- What it does: closes the top of a cleaning robot's electronics box against sun, dust and rain, and carries the operator's controls. It comes off for service.
- Datum: front face, middle, and the cover's top.
- Behind it, with its edge at 142.4 mm, lies another cover that it must line up with: 354 mm wide, with 24 x 24 mm corners at 45 degrees.
- Box walls below: outer faces 351 mm apart, upper edges 27 mm down, M4 threads at 22 and 124 mm, 48 mm down on both sides.
- Seals: 6 mm foam tape under the cover, along its front, rear and both corners. The box's front and rear walls follow the cover's top and corners 5.5 mm below its outer face, and so press the tape to 4 mm. The rear strip is glued to the other cover and lies under the gap, from 134 to 149 mm.
- Controls through the top at 68 mm: an antenna with a 16 mm stem, a button with 19 and a lamp with 22, at -49, 0 and 49 mm.
- Carrying handles start 94 mm down; leave room for fingers.
- Loads are light: hands and transport jolts.
- Yearly need: 300.

With light loads and 300 a year, a mould would not pay. The cover is one piece of 1.5 mm 5052, laser-cut and given four bends, which form the two 45 degree corners that the next cover asks for. White powder keeps the electronics cooler in the sun.

It is 354 mm wide outside, so its inner faces lie on the 351 mm box. The flanges reach 57 mm down. That laps the walls by 30 mm, so rain runs off outside the joint, and leaves 9 mm of metal below the screws' centres. The handles stay well clear.

The cover is 141.6 mm long, which leaves a 0.8 mm gap to its neighbour so that it lifts off without scraping paint. The foam strip under the gap keeps rain and dust out. The three control holes are 0.3 mm larger than their stems. Cut edges are broken by 0.3 mm, since hands hold them at every service.

The model, in CadQuery:

```python
"""Nose cover.

x = 0 is its middle and y = 0 its front face. z is measured up from the surface that the robot cleans, so the cover's top is at z = 315.
"""

import math

import cadquery as cq

SKIN = 1.5
THIN_R = 2
CLEAR = {3: 3.4, 4: 4.5, 5: 5.5, 6: 6.6, 8: 9}
EDGE_BREAK = 0.3  # cut edges that a hand meets are brushed to this, on pieces too large to tumble
HALF, TOP, BEVEL = 177, 315, 24
SEAM_Y = 142
NOSE_EDGE = 258
NOSE_SCREWS, NOSE_SCREW_Z = (22, 124), 267
PANEL_Y = 68
CONTROLS = [(-49, 16), (0, 19), (49, 22)]  # antenna, button, lamp: place and stem
STEM_PLAY = 0.3


def both(half):
    """A symmetric outline from its right-hand half, listed from the bottom up."""
    return [*half, *[(-x, z) for x, z in half[::-1]]]


def hood(half, top, bevel, edge, r):
    """A solid block with the hood's section, its bends rounded to r."""
    return (
        cq.Workplane("XZ")
        .polyline(both([(half, edge), (half, top - bevel), (half - bevel, top)]))
        .close()
        .extrude(-(SEAM_Y - 0.4))
        .edges("|Y")
        .edges("not <Z")
        .fillet(r)
    )


def break_edges(sheet, t):
    """Both rims of every cut face so far; round holes, the lines where a bend begins and the short edges across the sheet stay."""
    return (
        sheet.faces("<Y or >Y or <Z")
        .edges()
        .filter(lambda edge: abs(edge.Length() - t) > 0.01)
        .chamfer(EDGE_BREAK)
    )


brushed = True

inner_bevel = BEVEL - SKIN * (2 - math.sqrt(2))
cover = hood(HALF, TOP, BEVEL, NOSE_EDGE, THIN_R + SKIN).cut(
    hood(HALF - SKIN, TOP - SKIN, inner_bevel, NOSE_EDGE, THIN_R)
)
if brushed:
    cover = break_edges(cover, SKIN)

cover = (
    cover.copyWorkplane(cq.Workplane("YZ", origin=(HALF, 0, 0)))
    .pushPoints([(y, NOSE_SCREW_Z) for y in NOSE_SCREWS])
    .hole(CLEAR[4])
)
for x, stem in CONTROLS:
    cover = (
        cover.copyWorkplane(cq.Workplane("XY", origin=(0, 0, TOP)))
        .pushPoints([(x, PANEL_Y)])
        .hole(stem + STEM_PLAY)
    )

result = cover
```
